Job: keep the ends of two arm tubes square. The tubes are 80 x 120 mm outside with 4 mm walls and 6 mm outer corners, and up to 2.4 kN m twists them. An open end would lozenge under that and work the welds of the plates on its sides.

Zero is the tube's end face. On one of the arms a pivot boss, 86 mm across, has its axis 48 mm beyond that face, so there are 5 mm of free space. Side plates lie flat against the two 120 mm faces there and run on past the end; a seam has to reach tube, plate and your piece together. It is laid before the boss goes in.

Painted indoor machine, 600 pieces a year.

A flat diaphragm across the end stops the section from going out of square, as it is very stiff in its own plane.

The twist puts a shear flow of 2.4 kN m / (2 x 8,816 mm2) = 136 N/mm round the tube. Even if the cap had to carry all of it, 3 mm of plate would see 45 MPa, so S235 is enough. At 3 mm it also leaves 2 mm to the boss.

The outline is 78 x 118 mm with 5 mm corners, 1 mm inside the tube all round. That step makes a groove against the side plates, where one seam joins all three pieces, and the cap still overlaps the tube's wall by 3 mm. It is laser-cut, with no holes.

The part in CadQuery (millimetres):

```python
"""Arm cap."""

import cadquery as cq

CAP_T = 3
ARM_W, ARM_H, ARM_R = 80, 120, 6

result = (
    cq.Workplane("XY")
    .box(ARM_W - 2, ARM_H - 2, CAP_T, centered=(True, True, False))
    .edges("|Z")
    .fillet(ARM_R - 1)
)
```
